- Lets a fingertip pull open the side door of an electronics box on a field robot.
- Door: a 4 mm acrylic pane, 310 wide and 124 high, hinged at its lower edge. It swings outward and down, and magnets near its upper corners hold it shut.
- The pane's top edge can't be gripped, since another box hangs 10 mm above it.
- The pane must not be drilled for this part, because cracks start at holes.
- Pull: up to 50 N, straight outward.
- It may stand out 25 mm from the pane. Gloves are not worn.
- The box above has a flap that folds outward and down too. Open, it rests on the pane's top edge and hangs in front of the pane, at 23° to it. The tab must stay clear of it.
- One a year; sun, dust and damp.

With no holes allowed, the tab is glued on, and its back is a flat face 52 mm long and 26 high. Over that area 50 N average 0.04 MPa. But the pull acts up to 19 mm below the middle of the face, and tends to peel it: 950 N mm on a section modulus of 52 x 26² / 6 = 5860 mm³ add 0.16 MPa at the lower edge. That makes 0.2 MPa if the tab is stiff. But above the ledge its back is only 1.6 mm thick and gives, so at worst the ledge's root, 6 mm high, holds alone: 50 N on 52 x 6 mm are 0.16 MPa, and 450 N mm on 52 x 6² / 6 = 312 mm³ add 1.44. A structural glue bears several MPa, so it holds even these 1.6 MPa.

At the foot of the glued face a ledge runs out to 17 mm, of the 25 allowed, and ends in a 2 mm lip that points down. A fingertip goes up behind the lip, into a gap 15 mm wide and 6 deep, and pulls outward, the way the door opens. An adult's fingertip is some 10 to 14 mm thick: only its very end would get into a gap of 8 mm, and could slip off under a hard pull. The open flap sets the tab's height on the pane. 31 mm below the pane's top edge it hangs only 14 mm off the pane, and would strike the lip. So the lip's top lies 46 mm below that edge, where the flap leaves almost 21 mm and clears the lip by almost 4. The 52 mm length takes two or three fingers.

The section is the same along the whole length. So it is printed standing on its end, without support, and every layer holds the complete hook: the pull runs along the layers and doesn't part them. PETG stands damp and sun well enough for a piece that is quickly printed again.

CAD program (build123d, mm):

```python
"""Door tab. A hook for a fingertip, glued on the side door.

x = 0 is the pane's outer face, and -x points outward. y and z are the robot's own:
the pane reaches from y = -165 to 145, and from z = 200.5 to 324.75 above the ground.
"""

from build123d import *

Y = Vector(0, 1, 0)
DOOR_TAB = (-78, -26, 271, 303)  # low enough for the open flap to clear the lip


def keep_blank(p):
    """Notes the body as it is before holes, flats and teeth go in."""
    if not hasattr(p, "holes"):
        p.holes, p.blank = [], p.part


def finished(p):
    """The piece, with its blank and its list of holes; it isn't turned, so it has no profile."""
    keep_blank(p)
    part = p.part
    part.blank, part.holes, part.profile = p.blank, p.holes, None
    return part


def outline(points, radius=0):
    """A polygon with round corners; a third number is that corner's own radius."""
    with BuildSketch() as s:
        Polygon(*[p[:2] for p in points], align=None)
        for p in points:
            if r := p[2] if len(p) > 2 else radius:
                fillet(s.vertices().sort_by_distance((p[0], p[1], 0))[0], r)
    return s.sketch


def across_y(sketch, y0, y1, mode=Mode.ADD):
    """Extrudes a sketch in (x, z) from y0 to y1."""
    extrude(Plane.XZ.offset(-y0) * sketch, y1 - y0, Y, mode=mode)


y0, y1, z0, z1 = DOOR_TAB
with BuildPart() as p:
    across_y(outline([(0, z1), (-1.6, z1), (-1.6, z0 + 12), (-17, z0 + 8), (-17, z0), (-15, z0), (-15, z0 + 6), (0, z0 + 6)]), y0, y1)  # a fingertip fits behind the lip

result = finished(p)
```
